Design the upright that carries the bath-fluid parts of a bench osmometer, 800 a year. The datum is its front face at floor level, on the well's centre line; left and right are the user's.

- Floor: 5.2 mm holes 12 mm behind the datum, 49 mm to each side.
- A drip tray 73 mm wide and 16 mm high runs through underneath.
- Bottle holder, in front: M4 screws 34 mm to each side, 54 mm up.
- Pump of 40 g, behind: M3 threads 19 mm left, 101 mm up and 29 mm left, 115 mm up.
- Silicone hoses pass through: 6.4 mm at 24 mm left, 165 mm up; 8 mm on the centre line, 160 mm up.
- A primer bulb in front may be pushed against it with 15 N, 24 mm left and 124 mm up.
- The underside of the housing's top is 183 mm up. Above 165 mm a housing wall leaves 51 mm to the right.
- Glycol may drip on it.

The tray has to pass under this upright, so it stands on two legs, each 20 mm wide. The gap between them is 78 mm wide and 17 mm high, which clears the tray by about 2.5 mm at each side and 1 mm above.

It is laser cut from 2 mm 5052 aluminium, which bends well and doesn't rust under drips. Each leg ends in a 20 mm foot bent backward, with a 5.4 mm hole for a press-in M4 nut. Two more such holes take the bottle holder's screws, so nobody has to hold a nut behind the plate.

A 15 N push on the bulb loads the left leg most, with 73/98 of the force. Its weakest section is in the foot, beside the nut: 15 x 0.745 x 124 / (14.6 x 2² / 6) = 142 MPa, about three quarters of the sheet's yield strength.

The plate is 118 mm wide up to 100 mm, then tapers to 92 mm at its top, 177 mm up. Without the taper it would hit the housing wall on the right. The hose holes are 11 mm, to take snap bushings that keep the cut edge off the silicone.

The part in FreeCAD (millimetres):

```python
"""Bulkhead. Stands astride the drip tray."""

import math

import FreeCAD as App
import Part
from FreeCAD import Vector

X = Vector(1, 0, 0)
Z = Vector(0, 0, 1)
CLEAR = {3: 3.4, 4: 4.5, 5: 5.5}
CLINCH = {3: 4.2, 4: 5.4}


def grid(xs, ys):
    return [(x, y) for x in xs for y in ys]


def pair(half):
    return -half, half


SHEET, BEND_R, FLANGE, FLANGE_HOLE = 2, 2, 20, 12
BEND = SHEET + BEND_R
FOOT_H = 32
FLOOR = FOOT_H + SHEET
BLOCK_TOP = 200
OVERFLOW_Z = -6
PRIMER_AT = (-20, 24, 100)
BULKHEAD_YS = pair(49)
HOLDER_YS = pair(34)
HOLDER_Z = 54
TRAY_H = 16
PUMP_AT = (16, PRIMER_AT[1], 96)
PUMP_HOLES = [(-5, 5), (5, 19)]
HOSE_HOLE_D = 11
FEED_Z = 165
RETURN_Z = BLOCK_TOP + OVERFLOW_Z - FLOOR
HOSE_HOLES = [(PRIMER_AT[1], FEED_Z), (0, RETURN_Z)]
PUMP_SCREWS = [(PUMP_AT[1] + y, PUMP_AT[2] + z) for y, z in PUMP_HOLES]


def prism(points, thickness):
    """A polygon; a third number rounds that corner."""
    corners = [Vector(0, q[0], q[1]) for q in points]
    solid = Part.Face(Part.makePolygon(corners + corners[:1])).extrude(X * thickness)
    for q in points:
        if len(q) == 3:
            middle = Vector(thickness / 2, q[0], q[1])
            edges = [e for e in solid.Edges if e.CenterOfMass.distanceToPoint(middle) < 1e-4]
            solid = solid.makeFillet(q[2], edges)
    return solid


def flange(corner, inward, up, length, height, t=SHEET, r=BEND_R):
    """A square bend and its leg; corner is the middle of the line in which the outer faces would meet."""
    along = inward.cross(up)
    start = corner - along * (length / 2)

    def at(a, b):
        return start + inward * a + up * b

    c = r + t
    outer = c - c * math.sqrt(0.5)
    inner = c - r * math.sqrt(0.5)
    profile = [
        Part.Arc(at(c, 0), at(outer, outer), at(0, c)),
        Part.LineSegment(at(0, c), at(0, height)),
        Part.LineSegment(at(0, height), at(t, height)),
        Part.LineSegment(at(t, height), at(t, c)),
        Part.Arc(at(t, c), at(inner, inner), at(c, t)),
        Part.LineSegment(at(c, t), at(c, 0)),
    ]
    return Part.Face(Part.Wire([g.toShape() for g in profile])).extrude(along * length)


y = BULKHEAD_YS[1]
half = [(y - 10, TRAY_H + 1, 2), (y - 10, BEND), (y + 10, BEND), (y + 10, 100), (y - 3, 177, 4)]
plate = prism(half + [(-q[0], *q[1:]) for q in half[::-1]], SHEET)
flanges = [flange(Vector(0, y, 0), Z, X, 20, FLANGE) for y in BULKHEAD_YS]
body = plate.multiFuse(flanges).removeSplitter()

holes = [Part.makeCylinder(CLINCH[4] / 2, SHEET, Vector(x, y, 0), Z) for x, y in grid([FLANGE_HOLE], BULKHEAD_YS)]
for places, d in ((grid(HOLDER_YS, [HOLDER_Z]), CLINCH[4]), (HOSE_HOLES, HOSE_HOLE_D), (PUMP_SCREWS, CLEAR[3])):
    holes += [Part.makeCylinder(d / 2, SHEET, Vector(0, y, z), X) for y, z in places]

result = body.cut(holes)
Part.show(result)
```
